Front half of a toy robot's head. Datum: head centre; x across, z up, face toward −y.
- Rear half: meets it at y = 0 on an oval barrel 80 high, with flat ends at x = ±48.6. Four 2.3 mm tapping screws come from behind at (±19, 24) and (±24, −24); their posts end at y = −15 and −14. It has a lip 1.2 high.
- Visor, 78 by 37: fitted from inside. Its ears have 2.2 holes at (±12, 20) and (±14, −15.3), with rear faces at y = −26.6 and −28.6. It must not come off.
- Lamp board: front face at y = −15.5, two 2 mm screws at (±5, 21.5).
- Oval ear caps, 43.4 by 39, and a crown cap, 41.4 by 43, are trapped in the seam.
- Torso deck: 1.8 thick, top at z = −39.1, oval hole 20.3 by 16.3; wires pass through.
- Drops from 0.9 m. 100,000 a year.

The seam at y = 0 lets every boss, peg and opening lie along one mould pull, so the half is injection moulded in ABS with a 1.8 wall.

The visor is held by four 2 mm pegs. They are moulded about 2.6 longer than the ears need and formed hot into heads 3.6 across and 0.8 high, which saves four screws.

Bosses of 4.4 with 1.8 pilots meet the posts of the rear half. Two smaller ones, 4.2 with 1.6 pilots, carry the lamp board. A rebate inside the edge takes the rear half's lip.

The neck is half of an oval tube, 20 by 16 outside, with a flange 2.5 wide below the deck. Chin and flange leave 0.2 above and below the deck, so closing the torso round the neck holds the head. The tube's hollow passes the wires. The brow band stands 0.8 proud, the cheek straps 0.5, and the mouth is sunk 0.6.

CAD program (CadQuery, mm):

```python
"""Head front."""

import math
import cadquery as cq

FAR = 60  # past every shell
WALL = 1.8
RIB = 1.2
DRAFT = 0.7
LEAST_DRAFT = 0.55
BOSS_DRAFT = 1
LIP_H, LIP_IN, LIP_GAP = 1.2, 0.9, 0.08  # stepped lip in the seams
PILOT = 1.8
BOSS_D = 4.4
SMALL_PILOT, SMALL_BOSS = 1.6, 4.2  # for 2 mm tapping screws
HEAD_Z = 159
HEAD_PROFILE = [(0, 40), (21, 38.5), (33, 35.3), (41.5, 30), (48.6, 22.6), (51, 19.2)]  # x, half height
HEAD_OVAL = 0.9  # depth over height
HEAD_END, HEAD_END_WALL, HEAD_CHIN = 48.6, 3.1, -38.9
HEAD_SCREWS = [(s * x, z, y) for s in (1, -1) for x, z, y in ((19, 24, -15), (24, -24, -14))]  # x, z, where well meets boss
BROW, BROW_PROUD = [(19.2, 23), (32.6, 42.6), (47, 35.6)], 0.8  # a raised band over the visor and up both temples
BROW_FOOT = (27.4, 14.4)  # lower corner of the band
CHEEK, CHEEK_PROUD = [[(18.7, -8), (22.3, -23), (32, -41)], [(44.4, -37), (30.7, -22.6), (25.5, -8)]], 0.5  # inner and outer edge of a raised strap
MOUTH, MOUTH_DEPTH = [(20, -17.2), (18, -25.8)], 0.6
VISOR = [(20.6, 16.5), (26.3, 24), (37.4, 17.7), (39, -5.3)]
VISOR_CHIN = -13.1
VISOR_STAKES = [(s * x, z, y) for s in (1, -1) for x, z, y in ((12, 20, -26.6), (14, -15.3, -28.6))]  # x, z, seat
STAKE_D = 2.0
STAKE_HEAD = 3.6
STAKE_H = 0.8
CROWN_W = 41.4
CROWN_L = 43
CROWN_R = 3
CROWN_FOOT = 28.2
EAR_R = 21.7
EAR_FLANGE_T = 1.2
EAR_RIB_Y = 12
NECK_A, NECK_B, NECK_FLANGE, NECK_FLANGE_T = 10, 8, 2.5, 1.5  # oval spigot
LAMP_Y = -15.5
LAMP_SCREWS = [(-5, 21.5), (5, 21.5)]
COLLAR_TOP = 119.9
NECK_FOOT = COLLAR_TOP - WALL - 0.2 - NECK_FLANGE_T - HEAD_Z


def flipped(points):
    """The mirror image of a row of points, run the other way."""
    return [(-u, v) for u, v in points[::-1]]


def prism(points, radius, y0, y1):
    """An outline in x and z with rounded corners, drawn forward from y0 to y1."""
    return cq.Workplane("XZ", origin=(0, y0, 0)).polyline(points).close().extrude(y0 - y1).edges("|Y").fillet(radius)


def oval(a, b, z0, z1):
    return cq.Workplane("XY", origin=(0, 0, z0)).ellipse(a, b).extrude(z1 - z0)


def post(x, z, d, y0, y1, draft=0):
    """A round boss or hole along y, d across at y0; it widens toward y1 by the draft."""
    place, length = cq.Plane((x, y0, z), (0.6, 0, 0.8), (0, y1 - y0, 0)).location, abs(y1 - y0)
    if draft:
        return cq.Solid.makeCone(d / 2, d / 2 + length * math.tan(math.radians(draft)), length).moved(place)
    return cq.Solid.makeCylinder(d / 2, length).moved(place)


def web(x0, x1, z0, z1, y0, y1):
    """A rib of that section at its edge y0, thickening toward its root y1."""
    more = abs(y1 - y0) * math.tan(math.radians(LEAST_DRAFT))
    return (
        cq.Workplane("ZX", origin=((x0 + x1) / 2, y1, (z0 + z1) / 2))
        .rect(abs(z1 - z0) + 2 * more, abs(x1 - x0) + 2 * more)
        .extrude(y0 - y1, taper=LEAST_DRAFT)
    )


def bevelled(patch, bevel):
    """A patch with bevelled edges round its curved skin, but not at the seam."""
    skin = patch.faces("%BSPLINE").sort(lambda f: f.Area())[-1]
    return skin.edges().filter(lambda e: e.positionAt(0.5).y < -0.1).chamfer(bevel)


def pilot(x, z, y0, y1, d=PILOT):
    return post(x, z, d + 0.05, y0, y1, -DRAFT)


def head_body(inset=0):
    """The whole head, an oval barrel about x."""
    points = flipped(HEAD_PROFILE[1:]) + HEAD_PROFILE
    knots = [0.0]
    for p, q in zip(points, points[1:]):
        knots.append(knots[-1] + math.dist(p, q))
    curve = cq.Edge.makeSpline([cq.Vector(*p) for p in points], parameters=knots)
    points = [
        cq.Vector(*p) + curve.tangentAt(t, mode="parameter").cross(cq.Vector(0, 0, inset))
        for p, t in zip(points, knots)
    ]
    barrel = (
        cq.Workplane("XY")
        .spline(points)
        .lineTo(points[-1].x, 0)
        .lineTo(points[0].x, 0)
        .close()
        .revolve(360, (0, 0, 0), (1, 0, 0))
    )
    high = HEAD_PROFILE[0][1]
    y = (high * HEAD_OVAL - inset) / (high - inset)
    return barrel.val().transformGeometry(cq.Matrix([[1, 0, 0, 0], [0, y, 0, 0], [0, 0, 1, 0], [0, 0, 0, 1]]))


def head_skin(inset=0):
    """Half the head, with flat ends for the ear caps and a flat chin."""
    end = HEAD_END - (HEAD_END_WALL if inset == WALL else inset)
    chin = HEAD_CHIN + inset
    return (
        cq.Workplane("XZ", origin=(0, 0, (chin + FAR) / 2))
        .rect(2 * end, FAR - chin)
        .extrude(FAR, taper=LEAST_DRAFT)
        .intersect(head_body(inset))
    )


# the brow and the two cheek straps
edge = [*BROW, BROW_FOOT]
brow = bevelled(head_skin(-BROW_PROUD).intersect(prism(edge + flipped(edge), 2.5, 0, -FAR)), BROW_PROUD + 0.4)
inner, outer = CHEEK
strap = (
    cq.Workplane("XZ")
    .moveTo(*inner[0])
    .threePointArc(*inner[1:])
    .lineTo(*outer[0])
    .threePointArc(*outer[1:])
    .close()
    .extrude(FAR)
)
cheek = bevelled(head_skin(-CHEEK_PROUD).intersect(strap), CHEEK_PROUD + 0.4)
shell = head_skin().union(brow).union(cheek).union(cheek.mirror("YZ"))

mouth = prism(MOUTH + flipped(MOUTH), 1.4, -5, -FAR).cut(head_skin(MOUTH_DEPTH))
shell = shell.cut(bevelled(mouth, MOUTH_DEPTH + 0.2))

# neck
front = cq.Workplane("XY").box(2 * FAR, FAR, 2 * FAR).translate((0, -FAR / 2, 0))
spigot = oval(NECK_A, NECK_B, NECK_FOOT + NECK_FLANGE_T / 2, HEAD_CHIN + 1).intersect(front)
flange = (
    cq.Workplane("XZ", origin=(0, 0, NECK_FOOT + NECK_FLANGE_T / 2))
    .rect(2 * FAR, NECK_FLANGE_T)
    .extrude(FAR / 2, taper=DRAFT)
    .intersect(oval(NECK_A + NECK_FLANGE, NECK_B + NECK_FLANGE, NECK_FOOT - 1, HEAD_CHIN))
)
shell = shell.union(spigot).union(flange)

# the inside, less its ribs and bosses
ear_rib = HEAD_END - HEAD_END_WALL - EAR_FLANGE_T - 0.45
ribs = [web(s * (ear_rib - RIB), s * ear_rib, -25, 25, -EAR_RIB_Y, -30) for s in (1, -1)]  # behind the ears' flanges
ribs += [web(s * 5, s * 13.4, CROWN_FOOT - 0.1 - RIB, CROWN_FOOT - 0.1, -17, -30) for s in (1, -1)]  # under the crown
bosses = [post(x, z, BOSS_D, y, -FAR, BOSS_DRAFT) for x, z, y in HEAD_SCREWS]
bosses += [post(x, z, SMALL_BOSS, LAMP_Y, -FAR, BOSS_DRAFT) for x, z in LAMP_SCREWS]
bosses += [post(x, z, STAKE_D, y, -FAR) for x, z, y in VISOR_STAKES]
cavity = head_skin(WALL)
for feature in ribs + bosses:
    cavity = cavity.cut(feature)
shell = shell.cut(cavity)

# rebate for the lip of the rear half
seam = head_skin(LIP_IN - LIP_GAP).faces(">Y").val()
shell = shell.cut(
    cq.Workplane(obj=cq.Solid.extrudeLinear(seam.translate(cq.Vector(0, 1, 0)), cq.Vector(0, -LIP_H - 0.15 - 1, 0)))
)

# the openings that straddle the seam: ears, crown and neck
ear_x = HEAD_END - HEAD_END_WALL - 0.6
ear = (
    cq.Workplane("YZ", origin=(ear_x, 0, 0))
    .ellipse(EAR_R * HEAD_OVAL + 0.15, EAR_R + 0.15)
    .extrude(2 * FAR - ear_x)
)
w, l = CROWN_W / 2 + 0.15, CROWN_L / 2 + 0.15
crown = (
    cq.Workplane("XY", origin=(0, 0, CROWN_FOOT))
    .polyline([(w + 0.1, 0), (w - 0.15, l), (0.15 - w, l), (-w - 0.1, 0), (0.15 - w, -l), (w - 0.15, -l)])  # its sides have the head's draft
    .close()
    .extrude(2 * FAR - CROWN_FOOT)
    .edges("|Z")
    .filter(lambda e: abs(e.Center().y) > 1)
    .fillet(CROWN_R + 0.15)
)
neck = oval(NECK_A - WALL, NECK_B - WALL, -2 * FAR, HEAD_CHIN + 2 * WALL)
shell = shell.cut(ear).cut(ear.mirror("YZ")).cut(crown).cut(neck)

# visor opening
corners = flipped(VISOR) + VISOR
visor = cq.Face.makeFromWires(
    cq.Workplane("XZ", origin=(0, -10, 0))
    .polyline(corners)
    .threePointArc((0, VISOR_CHIN), corners[0])
    .close()
    .val()
)
visor = visor.fillet2D(1.8, visor.Vertices())
outline = visor.outerWire().offset2D(0.15)[0]
shell = shell.cut(cq.Workplane("XZ").add(outline).toPending().extrude(FAR - 10))

holes = [pilot(x, z, y, y - 10) for x, z, y in HEAD_SCREWS]
holes += [pilot(x, z, LAMP_Y, LAMP_Y - 12.4, SMALL_PILOT) for x, z in LAMP_SCREWS]
for hole in holes:
    shell = shell.cut(cq.Workplane(obj=hole))

# heads formed hot over the visor's ears
for x, z, y in VISOR_STAKES:
    shell = shell.union(cq.Workplane(obj=post(x, z, STAKE_HEAD, y, y + STAKE_H)))

result = shell
```
